A 7.3 kg servo motor hangs under a belt housing and must slide to slip on and tighten its belt. Design the piece between them; 24 a year. From the motor's axis: the motor has a 130 mm square flange, a 110 mm pilot 3 mm high and four M8 screws on a 145 mm circle that reach 13 mm past the flange. The housing's flat underside has slots for four M6 screws, spaced 60 mm along the slide and 76 mm across, that reach 12.4 mm out of it. A shoulder, 10 mm deep, stands 69.9 mm from the axis on the ram's side, and the motor must move 8 mm toward it and 2 mm away. The motor's pulley is 48.4 mm across. The belt runs 20 mm above the underside and pulls with up to 640 N.

The motor's screw circle is too wide for the housing's slots, so a plate has to carry one pattern on each face. I mill it from 6061, 18 mm thick. That takes the 13 mm of M8 thread. It also leaves 14 mm over the pilot recess, where the M6 screws end 2.6 mm short of the motor's pilot.

The recess is 110 mm across and 4 mm deep, so the 3 mm pilot centres the motor without touching bottom. A 56 mm hole lets the motor come out with its pulley on.

Across the slide the plate is 130 mm wide, like the motor. Along it I take 4 mm off the ram's side. Its edge then lies 61 mm from the axis and keeps 0.9 mm to the shoulder when the motor is 8 mm in; a full square would strike it. The corners are chamfered 10 mm.

The model, in CadQuery:

```python
"""Motor plate."""

import cadquery as cq

MOTOR_W = 130
MOTOR_PILOT = 110
MOTOR_PCD = 145
MOTOR_PLATE_L = 126
MOTOR_PLATE_T = 18
MOTOR_PLATE_SCREWS = (60, 76)
MOTOR_OPENING = 56
LEAD_IN = 0.5

plate = (
    cq.Workplane("XY")
    .center((MOTOR_W - MOTOR_PLATE_L) / 2, 0)
    .rect(MOTOR_PLATE_L, MOTOR_W)
    .extrude(MOTOR_PLATE_T)
    .edges("|Z")
    .chamfer(10)
)

# Fitting bores with a lead-in.
plate = plate.faces("<Z").workplane(origin=(0, 0, 0)).hole(MOTOR_PILOT, 4)
plate = plate.faces("<Z").edges("%CIRCLE").chamfer(LEAD_IN)

plate = (
    plate.faces(">Z")
    .workplane(origin=(0, 0, MOTOR_PLATE_T))
    .hole(MOTOR_OPENING)
    .polarArray(MOTOR_PCD / 2, 45, 360, 4)
    .hole(8)
    .rarray(*MOTOR_PLATE_SCREWS, 2, 2)
    .hole(6)
)

result = plate
```
